With this pedal a standing user lifts one front corner of a loaded machine base. It turns on a 12.7 mm sleeve between two spring-loaded washers that leave it 34 mm. Upright, it leans 5° forward and rests against a fixed edge 15.9 mm behind the pivot and 13.6 mm above it; from there it is trodden forward and down through 116°. At the end it lands on the upturned flanges of a plate, which stand about 52 mm apart over their outsides where it lands. It carries a separate curved cam strip, 28.7 mm wide, whose face reaches 28.5 mm from the pivot and takes 2.7 kN. The foot gives about 250 N, but a user may stand on the tip. Shoes are dusty and sometimes wet. 10,000 are made a year.

The pedal has to be narrow at the pivot and wide under a shoe, so it is a pressed channel of 2.66 mm S355: 34 mm wide at the neck, flaring to a 62 mm paddle, with its tip 116 mm from the pivot. The flare lands on the plate's flanges 66 mm from the pivot, where it is 51 mm wide and its own flanges stand over them; the full paddle would straddle them. The tread runs straight to the tip, and a rib 3.5 mm high stiffens it where the flare begins.

The side flanges hold the cam strip between them and follow its curve 0.5 mm short, so only the strip touches the plate's floor. Further out they are about 12 mm deep. With 250 N at the tip, that section sees 14 N m, or about 80 MPa; a person of 800 N gives about 250 MPa.

The 13.1 mm pivot holes are pierced after forming, so that they line up. The lever is powder coated once the strip is welded in.

Trodden right down, the tread slopes toward the tip by about 31°, where a shoe that presses straight down needs a friction of 0.6. Wet powder coat can't be counted on for that, so a 40 mm square of coarse anti-slip grit tape is stuck on after the coat, 2 mm short of the tip. It wears, and is replaced when it gets smooth. A tip that sloped down by 12° more would need 0.9, and wet grit can't be counted on for that either. The rib runs lengthwise and stops nothing, and a sole that rode on it would miss grit laid beside it, so it ends 5 mm short of the tape. The stresses above are reckoned without the rib.

The part in FreeCAD (millimetres):

```python
"""Foot lever. A pressed channel that flares into a paddle; its flanges carry the cam band.

Drawn lying flat: the pivot is at the origin, x runs toward the tip and z toward the tread.
"""

import FreeCAD as App
import Part
from FreeCAD import Vector
from math import cos, radians, sin, tan

THIN = 2.66  # 12 gauge
PIVOT_HOLE = 13.1  # in plate and lever; a greased running fit after the powder coat
LEVER_R = 3
LEVER_L, LEVER_TAIL, TREAD_Z = 116, 8, 17
NECK_W, PADDLE_W, FLARE_AT, FLARE_ANGLE, FLARE_R = 34, 62, 48, 25, 40
RIB_FROM, RIB_TO, RIB_R, RIB_H = 44, 60, 10, 3.5  # it ends short of the grit tape, 40 x 40, near the tip
LEAN = 5  # parked, forward of upright
FLANGE_EDGE = [(60, 5.4, 20), (LEVER_L, 10)]  # from the cam to the tip; at full throw it lands on the plate's flanges
CAM_HIGH, CAM_STOP, CAM_OVER = 28.5, 112, 6  # the flat: from the pivot, its angle, and how far that is past centre
CAM_FLANK_R, CAM_NOSE_R, CAM_BLEND = 22, 9, 83
CAM_HEEL, CAM_FLAT, CAM_PROUD = 10, 18, 0.5  # the flat ends where its toe swings clear of the stem and nut of a caster under the plate
CAM_THROW = (CAM_HIGH - CAM_NOSE_R) / cos(radians(CAM_OVER))  # from the pivot to the nose's centre


def cam_point(angle, inset=0, run=0):
    """(x, z) so far under the cam's face: at this angle from the lever's tail, then on along the tangent."""
    def toward(a):
        return Vector(-cos(radians(a)), 0, -sin(radians(a)))

    nose = toward(CAM_STOP - CAM_OVER) * CAM_THROW
    flank = nose - toward(CAM_BLEND) * (CAM_FLANK_R - CAM_NOSE_R)
    centre, radius = (nose, CAM_NOSE_R) if angle > CAM_BLEND else (flank, CAM_FLANK_R)
    return centre + toward(angle) * (radius - inset) + toward(angle + 90) * run


def lever_form(inset, beyond=8):
    """All that lies under the lever's outer face (inset 0) or its inner face (inset THIN), beyond its rim."""
    top, low = TREAD_Z - inset, -CAM_HIGH - beyond
    back, front, neck = -CAM_FLANK_R - beyond, LEVER_L + beyond, NECK_W / 2 - inset
    flare = radians(FLARE_ANGLE)
    flare_at = FLARE_AT + inset * tan(flare / 2)
    paddle = PADDLE_W / 2 - inset
    paddle_at = flare_at + (paddle - neck) / tan(flare)
    side = [(back, neck), (flare_at, neck), (paddle_at, paddle), (front, paddle)]
    outline = [*side, *[(x, -y) for x, y in reversed(side)], side[0]]
    form = Part.Face(Part.makePolygon([Vector(x, y, low) for x, y in outline])).extrude(Vector(0, 0, top - low))
    for x, r in ((flare_at, FLARE_R + inset), (paddle_at, FLARE_R - inset)):
        corners = [
            e for e in form.Edges
            if abs(e.CenterOfMass.x - x) < 0.01 and abs(e.CenterOfMass.z - (low + top) / 2) < 0.01
        ]
        form = form.makeFillet(r, corners)

    shoulders = [e for e in form.Edges if e.BoundBox.ZMin > 0 and abs(e.CenterOfMass.y) > 1]
    form = form.makeFillet(LEVER_R + THIN - inset, shoulders)

    rib_r = RIB_R - inset
    mid = rib_r * cos(radians(45))
    rib_z = TREAD_Z + RIB_H - RIB_R
    start, end = Vector(RIB_FROM - rib_r, 0, rib_z), Vector(RIB_TO + rib_r, 0, rib_z)
    side_from, side_to = Vector(RIB_FROM, rib_r, rib_z), Vector(RIB_TO, rib_r, rib_z)
    profile = Part.Wire([
        Part.Arc(start, Vector(RIB_FROM - mid, mid, rib_z), side_from).toShape(),
        Part.makeLine(side_from, side_to),
        Part.Arc(side_to, Vector(RIB_TO + mid, mid, rib_z), end).toShape(),
        Part.makeLine(end, start),
    ])
    rib = Part.Face(profile).revolve(Vector(0, 0, rib_z), Vector(1, 0, 0), 360)
    form = form.fuse(rib)
    rib_foot = [
        e for e in form.Edges
        if abs(e.CenterOfMass.z - top) < 0.01 and abs(e.CenterOfMass.y) < RIB_R
        and RIB_FROM - RIB_R < e.CenterOfMass.x < RIB_TO + RIB_R
    ]
    return form.makeFillet(LEVER_R + inset, rib_foot)


above, (knee_x, knee_z, knee_r), tip = TREAD_Z + 2 * RIB_H, *FLANGE_EDGE
heel, toe = cam_point(LEAN, CAM_PROUD, -CAM_HEEL), cam_point(CAM_STOP, CAM_PROUD, CAM_FLAT)
flank_start, flank_end = cam_point(LEAN, CAM_PROUD), cam_point(CAM_BLEND, CAM_PROUD)
nose_end = cam_point(CAM_STOP, CAM_PROUD)

# The heel, the flank, the nose and the flat, then the flange's edge.
side_wire = Part.Wire([
    Part.makeLine(heel, flank_start),
    Part.Arc(flank_start, cam_point((LEAN + CAM_BLEND) / 2, CAM_PROUD), flank_end).toShape(),
    Part.Arc(flank_end, cam_point((CAM_BLEND + CAM_STOP) / 2, CAM_PROUD), nose_end).toShape(),
    *Part.makePolygon([
        nose_end,
        toe,
        Vector(knee_x, 0, knee_z),
        Vector(tip[0], 0, tip[1]),
        Vector(LEVER_L, 0, above),
        Vector(-LEVER_TAIL, 0, above),
        Vector(-LEVER_TAIL, 0, TREAD_Z - LEVER_R - THIN),
        heel,
    ]).Edges,
])
side_view = Part.Face(side_wire).extrude(Vector(0, 2 * PADDLE_W, 0)).translated(Vector(0, -PADDLE_W, 0))
knee = [
    e for e in side_view.Edges
    if e.CenterOfMass.distanceToPoint(Vector(knee_x, 0, knee_z)) < 0.01
]
side_view = side_view.makeFillet(knee_r, knee)
pivot = Part.makeCylinder(PIVOT_HOLE / 2, 2 * PADDLE_W, Vector(0, -PADDLE_W, 0), Vector(0, 1, 0))
side_view = side_view.cut(pivot)

top_view = Part.makeBox(
    2 * LEVER_L, PADDLE_W + 1, 4 * CAM_HIGH,
    Vector(-LEVER_L, -(PADDLE_W + 1) / 2, -2 * CAM_HIGH),
)
top_view = top_view.makeFillet(4, [e for e in top_view.Edges if e.BoundBox.ZLength > 1])

result = lever_form(0).cut(lever_form(THIN)).common(side_view).common(top_view)
Part.show(result)
```
